- Outer skin of a wooden speaker cabinet: hides sanded joints, and resists scuffs and spilt beer.
- Shell: 519 wide, 429 high, 259 deep, open at front and rear. Outside corners R24.5, inside corners R15.5; rims rounded R10 outside and R2 inside.
- Inside, strips begin 17.5 from the rear rim, and the baffle 19.5 from the front rim.
- Rear panel, 486 x 396, must slip into the 489 x 399 rear opening.
- Handle, middle of the top: opening 131 x 86 in a rebate 172 x 127 x 2 deep, for a flange of 170 x 125. Six 3.5 mm screws at x = 0 and ±76, y = ±54 from its centre.
- Feet: four 4.2 mm screws in the underside, 420 x 180 apart about its middle.
- The underside stands 15 above the floor.
- 5,000 a year.

Vinyl on a cloth backing wipes clean and bends easily round the corners. At 0.5 mm it leaves 1 mm of play round the rear panel and 0.5 mm round the handle's flange.

One strip goes right round, so there is only one lapped seam. It lies in the middle of the underside, out of sight and between the feet, where a 25 mm lap does no harm. Over the rims the lap is cut through to a butt, as a double layer would show there.

The strip turns in at both rims and ends at the rear strips and at the baffle, so no raw edge is left in view. It is cut to pattern with a die, then cemented and turned in by hand. At a corner the turn-in has only 24 mm to cover where the outside has 51, and vinyl will not shrink by the other 27. So at each of the eight rim corners the fold is cut through to a butt, like the lap over the rims.

At the handle it is pressed warm into the rebate, which it lines, and the flange covers its cut edge. Holes of 3.8 mm for the handle's screws and 5 mm for the feet's keep the screws from winding up the cloth.

CAD program (FreeCAD, mm):

```python
"""Shell covering. One strip of vinyl round the shell, turned in as far as the cleats and the baffle.
Its ends lap underneath; over the rims the lap is cut through to a butt, which is drawn closed.
The butts at the rims' corners are drawn closed too."""

import FreeCAD as App
import Part
from FreeCAD import Vector

WIDTH, HEIGHT, WALL = 520, 430, 15
DEPTH, VINYL = 260, 0.5
CORNER_R, COVE_R = 25, 15
RIM_R, EASE_R = 10, 2  # outer and inner edge of each rim, in the wood
END_PLAY = 0.5
LAP = 25  # the vinyl's one lapped seam, in the middle of the underside
BOX_W, BOX_H, BOX_D = WIDTH - 2 * VINYL, HEIGHT - 2 * VINYL, DEPTH - 2 * VINYL
INNER_W, INNER_H = BOX_W - 2 * WALL, BOX_H - 2 * WALL
HANDLE_L = 170
HANDLE_W = 125
HANDLE_LET_IN = 2  # the flange lies in a rebate, which the vinyl lines
DISH_L = 130
DISH_W = 85
DISH_R = 12
HANDLE_SCREWS = [(x, y) for x in (-76, 0, 76) for y in (-54, 54)]
FOOT_X = 210
FOOT_Y = 90
FOOT_SPOTS = [(x, y) for x in (-FOOT_X, FOOT_X) for y in (-FOOT_Y, FOOT_Y)]
REAR_SET_IN = 5  # the rear panel's face lies this far inside the rim
REAR_T = 12
CLEAT_Y = REAR_SET_IN + REAR_T + 2 * VINYL
CLEAR_D = 5
HANDLE_CLEAR_D = 3.8
BAFFLE_FRONT = 240


def round_cornered(width, height, depth, corner_r, z):
    """A block centred on the z axis, from z upward, with round corners seen along z."""
    block = Part.makeBox(width, height, depth, Vector(-width / 2, -height / 2, z))
    upright = [e for e in block.Edges if e.BoundBox.ZLength > depth / 2]
    return block.makeFillet(corner_r, upright)


def rounded_box(width, height, depth, corner_r, edge_r):
    """A box about its middle, with round corners seen along z and round edges at both ends."""
    block = round_cornered(width, height, depth, corner_r, -depth / 2)
    end_edges = [e for e in block.Edges if e.BoundBox.ZLength < 0.01]
    return block.makeFillet(edge_r, end_edges)


def handle_holes(screw_d):
    """The dish's opening and the screw holes, through the top; its inner face is on z = 0."""
    dish = round_cornered(
        DISH_L + 2 * END_PLAY, DISH_W + 2 * END_PLAY, 2 * WALL, DISH_R + END_PLAY, 0
    )
    screws = [Part.makeCylinder(screw_d / 2, 2 * WALL, Vector(x, y, 0)) for x, y in HANDLE_SCREWS]
    return dish.multiFuse(screws)


def handle_rebate(skin):
    """The room for the handle's flange inside a skin; the top's inner face is on z = 0."""
    play = END_PLAY + VINYL - skin
    return round_cornered(
        HANDLE_L + 2 * play,
        HANDLE_W + 2 * play,
        HANDLE_LET_IN + VINYL,
        DISH_R + play,
        WALL - HANDLE_LET_IN + skin,
    )


def shell_ring(grow):
    """The glued shell, grown by a skin; its rear rim is toward +z."""
    opening = round_cornered(
        INNER_W - 2 * grow, INNER_H - 2 * grow, 2 * DEPTH, COVE_R + VINYL - grow, -DEPTH
    )
    ring = rounded_box(
        BOX_W + 2 * grow, BOX_H + 2 * grow, BOX_D + 2 * grow, CORNER_R - VINYL + grow, RIM_R + grow
    ).cut(opening)
    # a quarter of the way into the wall: takes in the rims' inner edges only
    x, y = INNER_W / 2 + WALL / 4, INNER_H / 2 + WALL / 4
    inside = App.BoundBox(-x, -y, -DEPTH, x, y, DEPTH)
    inner_edges = [
        e for e in ring.Edges if e.BoundBox.ZLength < 0.01 and inside.isInside(e.BoundBox)
    ]
    return ring.makeFillet(EASE_R + grow, inner_edges)


def on_top(part):
    """Turn a part's z up to +y and set it on the top's inner face."""
    turned = part.rotated(Vector(0, 0, 0), Vector(1, 0, 0), -90)
    return turned.translated(Vector(0, INNER_H / 2, 0))


bare_w, bare_h = INNER_W + WALL / 2, INNER_H + WALL / 2
bare_inside = Part.makeBox(
    bare_w,
    bare_h,
    BAFFLE_FRONT - CLEAT_Y,
    Vector(-bare_w / 2, -bare_h / 2, DEPTH / 2 - BAFFLE_FRONT),
)
lap_l = BOX_D - 2 * (RIM_R + END_PLAY)
lap = Part.makeBox(LAP, VINYL, lap_l, Vector(-LAP / 2, -HEIGHT / 2 - VINYL, -lap_l / 2))
foot_holes = [
    Part.makeCylinder(CLEAR_D / 2, HEIGHT, Vector(x, 0, z), Vector(0, -1, 0)) for x, z in FOOT_SPOTS
]
handle_cut = on_top(handle_holes(HANDLE_CLEAR_D))

covering = (
    shell_ring(VINYL)
    .cut(shell_ring(0))
    .cut(bare_inside)
    .fuse(lap)
    .cut(foot_holes)
    .fuse(on_top(handle_rebate(0)))
    .cut(on_top(handle_rebate(VINYL)))
    .cut(handle_cut)
    .removeSplitter()
)

result = covering
Part.show(result)
```
